- Hand grip for one steel handle of a two-handed bolt cutter.
- Datum: the grip's mouth, on the axis of the tang that it covers.
- Tang: 17.6 × 11.9 mm at the mouth, tapering to 13 × 10.1 mm at its end, 102 mm in. Edges are rounded, and the steel is painted.
- The user pushes with up to 620 N through the palm, and pulls the handles apart to open the tool.
- When the tool is shut the axis stands 37 mm from the centre line at the mouth and leans away from it by 1°. Opposite grips must stay 40 mm apart.
- The tool's drawer limits the length to 120 mm.
- Oily or wet hands, mud, rain.
- 40,000 a year.

Oil rules out natural rubber, so the grip is moulded in black nitrile rubber.

The bore tapers from 17 × 11.5 mm to 12.5 × 9.5 mm over 103 mm, about half a millimetre under the tang. The sleeve is stretched on and glued, and the taper also lets the moulding core draw out. The far end is closed by 8 mm of rubber, so the steel end is covered. Overall length is 111 mm.

Outside, a squared mouth of 22 × 16.5 mm leads to a waist 23 mm wide, then to a round bulb of 28 mm. The bulb stops the hand sliding off as the handles are pulled apart. Even there the grips stay more than 40 mm apart.

Rings 0.6 mm deep at both ends and a shallow oblong panel on each face give texture. They are shallow enough for the soft rubber to strip from the mould.

CAD program (FreeCAD, mm):

```python
"""Grip."""

import math

import FreeCAD as App
import Part
from FreeCAD import Vector

GRIP_END_R = 10.5
GRIP_ROWS = [(0, 22, 16.5, 4.5), (11, 26.5, 22, 3.8), (20, 25.5, 22, 3), (28, 24, 22, 2.6), (36, 23.5, 22, 2.3),
             (44, 23, 22, 2.2), (60, 23.5, 23, 2), (78, 26, 26, 2), (87, 27.5, 27.5, 2), (96, 28, 28, 2), (111, 27, 27, 2)]
GRIP_RINGS, RING_R, RING_DEPTH = GRIP_ROWS[2:6] + GRIP_ROWS[7:10], 2, 0.6
GRIP_PANEL, GRIP_PANEL_Y, GRIP_PANEL_Z = (37, 8), 53, 10
GRIP_BORE = [(0, 17, 11.5, 2), (103, 12.5, 9.5, 2)]  # (y, width, height, radius), tight on the tang
FAR = 80


def girth(width, height, fullness):
    """Points round a section of the grip."""
    points = []
    for angle in range(0, 360, 15):
        x, y = math.cos(math.radians(angle)), math.sin(math.radians(angle))
        size = (abs(2 * x / width) ** fullness + abs(2 * y / height) ** fullness) ** (1 / fullness)
        points.append((x / size, y / size))
    return points


def grip_loft(rows):
    """Smooth solid through sections of the grip."""
    wires = []
    for y, *section in rows:
        points = [Vector(x, y, z) for x, z in girth(*section)]
        curve = Part.BSplineCurve()
        curve.interpolate(
            Points=points,
            PeriodicFlag=True,
            Parameters=[float(i) for i in range(len(points) + 1)],
        )
        wires.append(Part.Wire(curve.toShape()))
    return Part.makeLoft(wires, True, False, False, 8)


def slot(length, width, y, z):
    """Face of a slot that runs along Y."""
    r = width / 2
    half = length / 2 - r
    a, b = Vector(r, y - half, z), Vector(r, y + half, z)
    c, d = Vector(-r, y + half, z), Vector(-r, y - half, z)
    edges = [
        Part.LineSegment(a, b).toShape(),
        Part.Arc(b, Vector(0, y + length / 2, z), c).toShape(),
        Part.LineSegment(c, d).toShape(),
        Part.Arc(d, Vector(0, y - length / 2, z), a).toShape(),
    ]
    return Part.Face(Part.Wire(edges))


def grip_body():
    # the squared mouth, then waist and bulb
    grip = grip_loft(GRIP_ROWS[:2]).fuse(grip_loft(GRIP_ROWS[1:]))
    end_y = GRIP_ROWS[-1][0]
    grip = grip.makeFillet(GRIP_END_R, [e for e in grip.Edges if abs(e.CenterOfMass.y - end_y) < 0.01])
    for y, *section in GRIP_RINGS:
        ring_r = max(math.hypot(*p) for p in girth(*section)) + RING_R - RING_DEPTH
        grip = grip.cut(Part.makeTorus(ring_r, RING_R, Vector(0, y, 0), Vector(0, 1, 0)))
    for side in (1, -1):
        panel = slot(*GRIP_PANEL, GRIP_PANEL_Y, side * GRIP_PANEL_Z).extrude(Vector(0, 0, side * FAR))
        grip = grip.cut(panel)
    return grip


def rounded_rect(y, width, height, radius):
    """Wire of a rectangle with round corners, square to Y."""
    x, z, r = width / 2, height / 2, radius
    k = r * (1 - math.sqrt(0.5))  # from the sides to the middle of a corner arc
    p = [
        Vector(px, y, pz)
        for px, pz in [
            (r - x, -z), (x - r, -z), (x - k, k - z),
            (x, r - z), (x, z - r), (x - k, z - k),
            (x - r, z), (r - x, z), (k - x, z - k),
            (-x, z - r), (-x, r - z), (k - x, k - z),
        ]
    ]
    edges = []
    for i in range(0, 12, 3):
        edges.append(Part.LineSegment(p[i], p[i + 1]).toShape())
        edges.append(Part.Arc(p[i + 1], p[i + 2], p[(i + 3) % 12]).toShape())
    return Part.Wire(edges)


def grip_bore():
    return Part.makeLoft([rounded_rect(*section) for section in GRIP_BORE], True)


result = grip_body().cut(grip_bore())
Part.show(result)
```
